A finger-powered catapult throws this ball at a basket, and a cord keeps it from getting lost.

- Seat: an 18 mm hole, chamfered to 20 mm, in a strip 2.3 mm thick that slopes 5 degrees. The ball must not roll out.
- Basket: a ring of 34 mm bore; the ball needs at least 4 mm of room all round.
- Cord: 2 mm twisted cotton, ending in a knot 5 mm across. The knot must hold the ball and must not stick out.
- Mass: 4 to 7 g, to suit the spring.
- Size: at least 20 mm across, for small fingers.
- The cord stops it sharply after a hard shot, and it strikes wood and table tops.
- Made for children from three years; 3,000 a year.

Ring and fingers put the diameter between 20 and 26 mm, and 25 mm uses most of that. It leaves 4.5 mm all round in the ring. In the seat the ball rests on the edge of the 18 mm hole and sinks 4.8 mm below the strip's top face, far too deep to roll out on 5 degrees.

Beech stands up to the knocks. Less its bores, the ball holds about 7.6 cm³, so at 0.7 g/cm³ it weighs 5.3 g.

A 2.5 mm bore lets the cord through, and a 7 mm bore, 15 mm deep, takes the knot. The knot pulls against the step between them, with 10 mm of wood behind it, and stays well below the surface.

Both bores lie on the turning axis and are drilled from the same end, so the ball is drilled, turned and parted from rod in one chucking. Tumbling smooths it before varnish.

The model, in CadQuery:

```python
"""Ball."""

import cadquery as cq

CORD_HOLE_D = 2.5
BALL_D = 25
KNOT_BORE_D = 7
KNOT_BORE_DEPTH = 15

ball = (
    cq.Workplane("XY")
    .sphere(BALL_D / 2)
    .copyWorkplane(cq.Workplane("XY", origin=(0, 0, BALL_D / 2)))
    .cboreHole(CORD_HOLE_D, KNOT_BORE_D, KNOT_BORE_DEPTH)
)

result = ball
```
